Upper cover of an inspection drone, against drips and dust; 150 a year. Datum: centre of the 2 mm deck; x right as seen from ahead, y aft, z up.
- M3 screws from below: ±42/−98, ±31/0, ±9.5/74, seats at z 1. M4 screw from above: −31/−116.
- Lower cover (the belly) meets it at z −6, but under the left cheek, x −40 to −20, it rises to z 16.
- Propeller guard: 2 mm plate, level with the deck. The M3 screws pass up through its six ends, 8.6 mm wide, of which the tail's two are joined in one strip; the ends come in through the sides at y −138 and 0, and at the tail's corners.
- Four 15 mm arms leave 42.5° from x. Plugs, 11.5 x 6 mm, lie on the deck above them, at z 1, ending 80 mm out in front, 61 behind.
- Camera: 35.4 mm wide, sweeps 16 mm round y −131, z 13.2, between 19 mm columns.
- Computer's air duct: 68 x 38 mm, top at z 30.3, y −92 to −54. Radio fan: y 43, top z 19.5.
- 8.5 mm range sensors: 29.8/−146/9 ahead; 29.8/−136/26, 54° up; ±37.8/−13/9 sideways, 8° aft, 12° up.
- M7 button: tail, z 8.
- Inside: 15 W; outside: 40 °C.

Seats, hoods and grilles point in many directions, and a mould for 150 a year would need slides for most of them. Sintered PA12 needs none. It is printed roof down, so that the visible faces come out smoothest.

Walls are 1.5 mm. The front roof is 2.4 mm, because the grille is sunk by 0.9 mm and should still have 1.5 mm left. Its chevron slots are 1.7 mm wide and lie over the computer's duct; a second grille of arches serves the radio at the tail. Open slots would let in drips and dust, so a water-repellent filter mesh, 0.3 mm thick, is stuck under each grille; the front one fills the gap between roof and duct. The arms' notches are 19 mm wide, so warm air leaves on both sides of each arm.

The camera's bay is 37 mm wide, and its back stands 16.5 mm behind the tilt axis. Slots in its walls let the columns in as the cover drops on.

Six bosses take M3 inserts. Each is tied to the flank by a web and has a toe 5 mm long that reaches past the guard's end onto the deck. Rounded hoods cover the inner ends of the motor plugs.

The model, in build123d:

```python
"""Shell. Upper shell, open below; it drops over the frame, the electronics and the camera's bracket."""

import functools
import math
from build123d import *

PLATE = 2
ARM_THICK = 5
DECK_TOP, ARM_TOP = PLATE / 2, -PLATE / 2
ARM_BOTTOM = ARM_TOP - ARM_THICK
INSERT_LENGTH = {3: 4, 4: 6}
QUARTERS = [(1, -1), (1, 1), (-1, 1), (-1, -1)]
MOTOR_X, MOTOR_Y = 88.5, 81
ARM_ANGLE = math.degrees(math.atan2(MOTOR_Y, MOTOR_X))
ARM_WIDTH = 15
ARM_SCREW = 34
RING_X = 89
RING_R = 72
WALL, ROOF, GAP = 1.5, 2.4, 0.3
NOSE_Y, BROW_Y, STEP_Y, ROOF_Z = -146, -127, -53.5, 33
SEAM_Z, BELLY_Z, BILGE = ARM_BOTTOM, -11.5, 4
HALF, TAIL_Y = 48.5, 82
FRONT_ROW = (NOSE_Y, HALF, 38, 18, ROOF_Z, 0)
BACK_ROWS = [
    (STEP_Y, HALF, 38, 18, ROOF_Z, 2.2), (-44, 48.2, 35, 17.5, 33, 2.3), (-34, 46.3, 30.5, 17, 32.8, 2.3),
    (-22, 40.5, 26.5, 16.5, 32.5, 2.2), (-10, 38.3, 24, 16, 32.2, 2.1), (2, 37.4, 23.3, 15.5, 31.8, 2),
    (14, 36, 22.6, 15, 31, 2), (26, 33.5, 20.5, 14.5, 29.7, 2), (38, 29.5, 18, 14, 28, 2),
    (50, 26.2, 16.5, 14, 25.8, 2.3), (62, 23.8, 15, 13.7, 23.2, 2.7), (72, 21, 12.8, 13, 20.4, 3),
    (78, 17.4, 10, 12, 18.2, 2.6), (TAIL_Y, 12.5, 6.2, 11.2, 16, 1.3),
]
KNEE_Z, CHIN_Z, CHIN_ANGLE, JOWL_ANGLE, NOSE_CORNER, NOSE_EDGE_R = 19, 16, 35, 55, (7, 15), 1.5
BROW_ANGLE = math.degrees(math.atan2(BROW_Y - NOSE_Y, ROOF_Z - KNEE_Z))
BAY_HALF, BAY_BACK, BAY_CORNER, BAY_CHAMFER = 18.5, -114.5, 5, 2.2
CHIN_SIDE = 40.5  # the panel under the left cheek belongs to the belly
GRILLE_HALF, GRILLE_FRONT, GRILLE_CORNER, GRILLE_CROSS, GRILLE_DEPTH = 32, -89.5, 6, -66, 0.9
CHEVRON_ANGLE, CHEVRON_PITCH, CHEVRON_SLOT, CHEVRON_TIPS = 33, 3.25, 1.7, (1.5, 6)  # tip radii of the side nests and the others
TAIL_VENT, TAIL_ROOF = (33, 70, 16.5, 8), 2.4  # front y, rear y, half width, radius of the outer arch
TAIL_VENT_PITCH, TAIL_VENT_SLOT, TAIL_VENT_ARCHES, TAIL_VENT_RIM, TAIL_VENT_BAR = 2.8, 1.3, 5, 1, 2
SCOOP = [(-91.5, 27, 0), (-103, 16, 0.6), (BAY_BACK, 11, 1.2)]  # y, half width and depth of the ramp
PANEL_DEPTH, BROW_PANEL = 0.5, [(-21.5, 2.5), (-21.5, 21.5), (-35.5, 21.5), (-40, 9), (-39, 2.5)]  # across and up the left brow
FLANK_PANEL = (-109, 13, 12, 6)  # on the right flank: y, z, length, height
SHOULDER_PANEL, CORNER_DIMPLE = (-58, 22.5, 6, 5), (-135.5, 6.5, 5)  # on both sides: y, z, length, height; y, z, diameter
HOOD_END, HOOD_WIDTH, HOOD_TOP, HOOD_R = {-1: 70, 1: 51}, 17, {-1: 14.5, 1: 12}, 5  # of the front and rear arms
CHEEK_X, WINDOW_D, WINDOW_DEPTH, SENSOR_D, SENSOR_SEAT = 29.8, 12, 1, 8.5, 2.5
FLANK_WINDOW, FLANK_AIM = (37.8, -13, 9), (8, 12)  # degrees aft and up: its 24 degree cone passes over the propeller guard and between the bars of the cage round it
BUTTON_Z = 8
BUTTON_D = 7
CHEEK_SCREW = (-31, -116)
NOSE_SCREW, WAIST_SCREW, TAIL_SCREW = (42, -98), (31, 0), (9.5, 74)
END_SCREWS, WAIST_SCREWS = ([(sx * x, y) for sx in (1, -1) for x, y in screws] for screws in ((NOSE_SCREW, TAIL_SCREW), (WAIST_SCREW,)))
SHELL_SCREWS = END_SCREWS + WAIST_SCREWS
BOSS_D = 7.5
BOSS_HEIGHT = 8.5
TOE = 5
FINGER_END = -138
TILT_Y = -131
TILT_Z = 13.2
COLUMN_R = 9.5
PLUG = (19, 11.5, 6)


def polar(radius, angle):
    return radius * math.cos(math.radians(angle)), radius * math.sin(math.radians(angle))


def heading(sx, sy, angle):
    """An angle of the rear right quarter, mirrored into another quarter."""
    return sy * (angle if sx > 0 else 180 - angle)


def on_arm(sx, sy, along, z=0):
    """A place on an arm, with x outward along it."""
    return Rot(0, 0, heading(sx, sy, ARM_ANGLE)) * Pos(along, 0, z)


def facet(z, angle):
    """A face of the nose that starts at height z and looks up by the angle."""
    return Plane((0, NOSE_Y, z), x_dir=(1, 0, 0), z_dir=(0, *polar(1, 180 - angle)))


def both_sides(corners):
    """A right half outline and its mirror image."""
    return [*corners, *[(-x, *rest) for x, *rest in reversed(corners) if x]]


def rounded(*corners):
    """A flat face from corners (x, y) or (x, y, radius)."""
    with BuildSketch() as outline:
        Polygon(*[corner[:2] for corner in corners])
        for x, y, *radius in corners:
            if radius:
                fillet(outline.vertices().sort_by_distance((x, y, 0))[0], radius[0])
    return outline.sketch


STANDING = (Align.CENTER, Align.CENTER, Align.MIN)
HANGING = (Align.CENTER, Align.CENTER, Align.MAX)
OUTWARD, INWARD = (Align.MIN, Align.CENTER), (Align.MAX, Align.CENTER)
ABOVE = (0, 0, 1)
BELOW = (0, 0, -1)
BEHIND = (0, 1, 0)
ALONG_Y = Rot(-90, 0, 0)
BROW, FACE, CHIN, JOWL = facet(KNEE_Z, BROW_ANGLE), facet(KNEE_Z, 0), facet(CHIN_Z, -CHIN_ANGLE), facet(SEAM_Z, -JOWL_ANGLE)
WINDOWS = [
    BROW.location * Pos(CHEEK_X, 12), FACE.location * Pos(CHEEK_X, -10),
    *[Pos(sx * FLANK_WINDOW[0], *FLANK_WINDOW[1:]) * Rot(0, 0, sx * FLANK_AIM[0]) * Rot(0, sx * (90 - FLANK_AIM[1]), 0) for sx in (1, -1)],
    CHIN.location * Pos(-CHEEK_X, -9.5),
]


def section(row, wall=0, roof=0):
    """The shell's outline across one row, or that of the room in it."""
    y, half, top_half, shoulder, top, crown = row
    half, top_half, shoulder, top = half - wall, top_half - wall + 0.6 * roof, shoulder - 0.35 * wall, top - roof
    side = [(top_half, top), (half, shoulder), (half, BELLY_Z + BILGE + 0.4 * wall), (half - BILGE + 0.6 * wall, BELLY_Z + wall)]
    with BuildSketch() as outline:
        with BuildLine():
            Polyline(*both_sides(side))
            if crown:
                ThreePointArc((-top_half, top), (0, top + crown), (top_half, top))
            else:
                Line((-top_half, top), (top_half, top))
        make_face()
        fillet(outline.vertices().filter_by_position(Axis.Y, 0, 50), 5 - wall)
    return (Plane.XZ.offset(-y) * outline.sketch).face()


@functools.cache
def nose(wall=0, roof=0):
    """The faceted front with its two cheeks and the camera's bay, or the room in it."""
    corner_x, corner_y = NOSE_CORNER
    plan = [(HALF + 1, 0), (HALF + 1, NOSE_Y + corner_y * (corner_x + 1) / corner_x + 2.4 * wall), (HALF - corner_x - 0.65 * wall, NOSE_Y + wall)]
    bay = [(BAY_HALF + wall, BAY_BACK + wall, BAY_CORNER + wall), (BAY_HALF + wall, NOSE_Y - 5)]
    with BuildPart() as part:
        extrude(section((NOSE_Y - 1, *FRONT_ROW[1:]), wall, roof), STEP_Y - NOSE_Y + 1, dir=(0, 1, 0))
        extrude(rounded(*both_sides(plan)), 50, both=True, mode=Mode.INTERSECT)
        split(bisect_by=BROW.offset(-wall), keep=Keep.BOTTOM)
        split(bisect_by=JOWL.offset(-wall), keep=Keep.BOTTOM)
        with Locations(CHIN.offset(-wall).location):
            Box(60, 100, 30, align=(Align.MAX, Align.CENTER, Align.MIN), mode=Mode.SUBTRACT)
        extrude(rounded(*both_sides(bay)), 50, both=True, mode=Mode.SUBTRACT)
        if not wall:
            on = lambda plane: [edge for edge in part.edges() if all(abs(plane.to_local_coords(edge @ t).Z) < 1e-3 for t in (0, 0.5, 1))]
            jowl = [edge for edge in on(JOWL) if edge.center().X > 0 and edge.center().Z > BELLY_Z + 1 and edge.center().X < HALF - BILGE]
            fillet([edge for edge in {*on(BROW), *on(FACE)} if edge.center().Z > SEAM_Z + 1] + jowl, NOSE_EDGE_R)
            extrude(Pos(0, 0, ROOF_Z - BAY_CHAMFER) * rounded(*both_sides(bay)), BAY_CHAMFER + 1, dir=ABOVE, taper=-45, mode=Mode.SUBTRACT)
    return part.part


@functools.cache
def skin():
    """The outer body of shell and belly."""
    with BuildPart() as body:
        add(nose())
        loft([section(row) for row in BACK_ROWS])
    return body.part


@functools.cache
def aft_room():
    """The room behind the front grille."""
    *rows, (_, half, top_half, shoulder, top, crown) = BACK_ROWS[1:]
    first, last = (STEP_Y, *FRONT_ROW[1:4], ROOF_Z - 2, 1.1), (TAIL_Y - WALL, half + 1.6, top_half + 1, shoulder, top + 0.8, crown)
    with BuildPart() as room:
        loft([section(row, WALL, WALL if row[0] < 0 else TAIL_ROOF) for row in (first, *rows, last)])
    return room.part


def hood(top):
    """The rounded cowl over a motor plug; it ends at x = 0."""
    with BuildPart() as cowl:
        with BuildSketch(Plane.YZ):
            add(rounded(*both_sides([(HOOD_WIDTH / 2, DECK_TOP + GAP), (HOOD_WIDTH / 2, top, HOOD_R)])))
        extrude(amount=-HOOD_WIDTH)
        fillet(cowl.faces().sort_by(Axis.X)[-1].edges().filter_by_position(Axis.Z, DECK_TOP + 1, top + 1), NOSE_EDGE_R)
    return cowl.part


@functools.cache
def hull():
    """Shell and belly as one hollow body, with the sensors' seats."""
    with BuildPart() as seats:
        with Locations(*[window * Pos(0, 0, -SENSOR_SEAT) for window in WINDOWS]):
            Cylinder(WINDOW_D / 2 + 1, 2 * SENSOR_SEAT, align=STANDING)
        add(skin(), mode=Mode.INTERSECT)
    with BuildPart() as body:
        add(skin())
        for sx, sy in QUARTERS:
            add(on_arm(sx, sy, HOOD_END[sy]) * hood(HOOD_TOP[sy]))
        add(nose(WALL, ROOF), mode=Mode.SUBTRACT)
        add(aft_room(), mode=Mode.SUBTRACT)
        add(seats.part)
        with Locations(*[window * Pos(0, 0, -WINDOW_DEPTH) for window in WINDOWS]):
            Cylinder(WINDOW_D / 2, 5, align=STANDING, mode=Mode.SUBTRACT)
            Cylinder(SENSOR_D / 2 + GAP, 2 * SENSOR_SEAT, mode=Mode.SUBTRACT)
    return body.part


def screw_seats(diameter):
    """A pad round each of the shell's screws, with a toe that grips the deck beside the guard's end."""
    with BuildSketch() as seats:
        with Locations(*[(x, y + (TOE if y <= 0 else -TOE) / 2) for x, y in SHELL_SCREWS]):
            SlotCenterToCenter(TOE, diameter, rotation=90)
    return seats.sketch


def below_seam(gap):
    """What belongs to the belly: all under the seam, and the panel under the left cheek."""
    with BuildPart() as region:
        with Locations((0, 0, SEAM_Z)):
            Box(200, 400, 20, align=HANGING)
        with Locations((-CHIN_SIDE + gap, NOSE_Y + WALL + gap, SEAM_Z)):
            Box(CHIN_SIDE - BAY_HALF - WALL - 2 * gap, 25, CHIN_Z + 1 - SEAM_Z, align=Align.MIN)
    return region.part


def grille_outline(inset=0):
    half, front = GRILLE_HALF - inset, GRILLE_FRONT + inset
    return rounded(*both_sides([(half, STEP_Y - 0.2 - inset), (half, front + GRILLE_CORNER, 3), (half - GRILLE_CORNER, front, 3)]))


def grille_slots():
    """Four nests of chevrons that point at the middle of the front grille."""
    reach = polar(60, CHEVRON_ANGLE)
    with BuildSketch() as slots:
        for turn, (along, across) in (0, reach), (180, reach), (90, reach[::-1]), (270, reach[::-1]):
            step = math.hypot(along, across) / across
            for k in range(7):
                near = ((k + 0.5) * CHEVRON_PITCH - CHEVRON_SLOT / 2) * step
                far = near + CHEVRON_SLOT * step
                tip = CHEVRON_TIPS[turn % 180 > 0]
                chevron = rounded((near, 0, tip if k else 0.3), (near + along, -across), (far + along, -across), (far, 0, tip), (far + along, across), (near + along, across))
                add(Pos(0, GRILLE_CROSS) * Rot(0, 0, turn) * chevron)
        add(grille_outline(0.8), mode=Mode.INTERSECT)
    return [face for face in slots.faces() if face.area > 3]


def tail_arch(inset, front=TAIL_VENT[0]):
    """An arch that points at the tail."""
    start, rear, half, radius = TAIL_VENT
    lean = math.atan2(half - radius, rear - radius - start)
    foot = half - inset / math.cos(lean) + (start - front) * math.tan(lean)
    return rounded((foot, front), (0, front + foot / math.tan(lean), max(radius - inset * 0.6, 0.6)), (-foot, front))


def tail_slots():
    with BuildSketch() as slots:
        for k in range(TAIL_VENT_ARCHES):
            add(tail_arch(k * TAIL_VENT_PITCH))
            add(tail_arch(k * TAIL_VENT_PITCH + TAIL_VENT_SLOT), mode=Mode.SUBTRACT)
    return slots.sketch


def roof_layer(body, outline, depth):
    """The top layer of a body within an outline."""
    with BuildPart() as layer:
        extrude(Pos(0, 0, ROOF_Z) * outline, ROOF_Z - BACK_ROWS[-1][3], dir=BELOW)
        add(body, mode=Mode.INTERSECT)
        add(Pos(0, 0, -depth) * body, mode=Mode.SUBTRACT)
    return layer.part


def vent_bars():
    """A sunken cross that ties the tail's arches together"""
    front, rear, half, _ = TAIL_VENT
    with BuildPart() as bars:
        with Locations((0, (front + rear) / 2, BACK_ROWS[-1][3])):
            Box(TAIL_VENT_BAR, rear - front + 2, ROOF_Z, align=STANDING)
            Box(2 * half, TAIL_VENT_BAR, ROOF_Z, align=STANDING)
        add(Pos(0, 0, -2 * PANEL_DEPTH) * skin(), mode=Mode.INTERSECT)
        add(aft_room(), mode=Mode.SUBTRACT)
    return bars.part


def scoop():
    """A ramp with hollow, bevelled sides, which deepens from the grille to the bay."""
    with BuildPart() as ramp:
        for y, half, depth in SCOOP:
            with BuildSketch(Plane.XZ.offset(-y)):
                Polygon(*both_sides([(half, ROOF_Z - depth + 0.1), (half + 6, ROOF_Z - depth + 2.1)]))
        loft()
    return ramp.part


def side_marks():
    """A sunken panel on each shoulder, and a dimple at each corner of the nose."""
    _, half, top_half, shoulder, top, _ = FRONT_ROW
    (y, z, *size), (dimple_y, dimple_z, diameter), (corner_x, corner_y) = SHOULDER_PANEL, CORNER_DIMPLE, NOSE_CORNER
    slope = Plane((half - (half - top_half) * (z - shoulder) / (top - shoulder), y, z), x_dir=BEHIND, z_dir=(top - shoulder, 0, half - top_half))
    corner = Plane((HALF - corner_x + corner_x * (dimple_y - NOSE_Y) / corner_y, dimple_y, dimple_z), z_dir=(corner_y, -corner_x, 0))
    with BuildPart() as marks:
        with BuildSketch(slope):
            RectangleRounded(*size, 1)
        with BuildSketch(corner):
            Circle(diameter / 2)
        extrude(amount=PANEL_DEPTH, both=True)
        mirror(about=Plane.YZ)
    return marks.part


with BuildPart() as bosses:
    extrude(Pos(0, 0, DECK_TOP) * screw_seats(BOSS_D), BOSS_HEIGHT, dir=ABOVE)
    for x, y in SHELL_SCREWS:  # a web ties each boss to the flank
        with Locations((x, y, DECK_TOP + GAP)):
            Box(14, 2.4, BOSS_HEIGHT - 2, rotation=(0, 0, 0 if x > 0 else 180), align=(Align.MIN, Align.CENTER, Align.MIN))
    add(skin(), mode=Mode.INTERSECT)
with BuildPart() as shell:
    add(hull())
    add(below_seam(0), mode=Mode.SUBTRACT)
    # Notches for the guard's strips and the arms; the cooling air leaves under the strips and beside the arms
    with BuildSketch(Plane.XY.offset(DECK_TOP + GAP)):
        Rectangle(2 * HALF, 12)
        with Locations(*both_sides([(RING_X - RING_R - 2.2, TAIL_Y - 4)])):
            Rectangle(9.5, 18)
        with Locations(*both_sides([(CHIN_SIDE + 5, FINGER_END)])):
            Rectangle(10, 15)
        with Locations((-CHIN_SIDE, TILT_Y)):
            Rectangle(HALF - WALL - CHIN_SIDE, 10, align=INWARD)
    extrude(amount=-10, mode=Mode.SUBTRACT)
    with BuildSketch(Plane.XY.offset(DECK_TOP + GAP)):
        with Locations(*[on_arm(*quarter, ARM_SCREW + 3) for quarter in QUARTERS]):
            Rectangle(40, ARM_WIDTH + 4, align=OUTWARD)
    extrude(amount=-10, mode=Mode.SUBTRACT)
    add(bosses.part)
    with Locations(*[(x, y, DECK_TOP) for x, y in SHELL_SCREWS]):
        Cylinder(2, INSERT_LENGTH[3] + 2, align=STANDING, mode=Mode.SUBTRACT)
    for sx, sy in QUARTERS:  # the motor plugs, and over each a way for a lamp's or antenna's lead
        with Locations(on_arm(sx, sy, HOOD_END[sy] - 6, DECK_TOP)):
            Box(24, PLUG[1] + 2 * GAP, PLUG[2] + GAP, align=STANDING, mode=Mode.SUBTRACT)
            Box(24, 5, PLUG[2] + 3, align=STANDING, mode=Mode.SUBTRACT)
    with BuildSketch(Plane.YZ):  # the tilt bracket's columns fill these slots
        with Locations((TILT_Y, TILT_Z - 15)):
            SlotCenterToCenter(30, 2 * (COLUMN_R + GAP), rotation=90)
    extrude(amount=BAY_HALF + WALL + 0.05, both=True, mode=Mode.SUBTRACT)
    with BuildSketch(Plane.XY.offset(ROOF_Z)):
        add(grille_outline())
    extrude(amount=-GRILLE_DEPTH, mode=Mode.SUBTRACT)
    with BuildSketch(Plane.XY.offset(ROOF_Z)):
        add(grille_slots())
    extrude(amount=-ROOF - 1, mode=Mode.SUBTRACT)
    add(scoop(), mode=Mode.SUBTRACT)
    with BuildSketch(BROW):
        add(rounded(*[(*corner, 1.5) for corner in BROW_PANEL]))
    extrude(amount=-PANEL_DEPTH, mode=Mode.SUBTRACT)
    with BuildSketch(Plane.YZ.offset(HALF)):
        with Locations(FLANK_PANEL[:2]):
            RectangleRounded(*FLANK_PANEL[2:], 1.5)
    extrude(amount=-PANEL_DEPTH, mode=Mode.SUBTRACT)
    add(side_marks(), mode=Mode.SUBTRACT)
    add(roof_layer(skin(), tail_arch(-TAIL_VENT_RIM, TAIL_VENT[0] - TAIL_VENT_RIM), PANEL_DEPTH), mode=Mode.SUBTRACT)
    with BuildSketch(Plane.XY.offset(ROOF_Z)):
        add(tail_slots())
    extrude(amount=-16, mode=Mode.SUBTRACT)
    add(vent_bars())
    with Locations((*CHEEK_SCREW, ROOF_Z)):
        Hole(2 + 1.5 * GAP, ROOF + 1)
    with Locations(Pos(0, TAIL_Y, BUTTON_Z) * ALONG_Y):
        Hole(BUTTON_D / 2 + GAP, 4)

result = shell.part
```
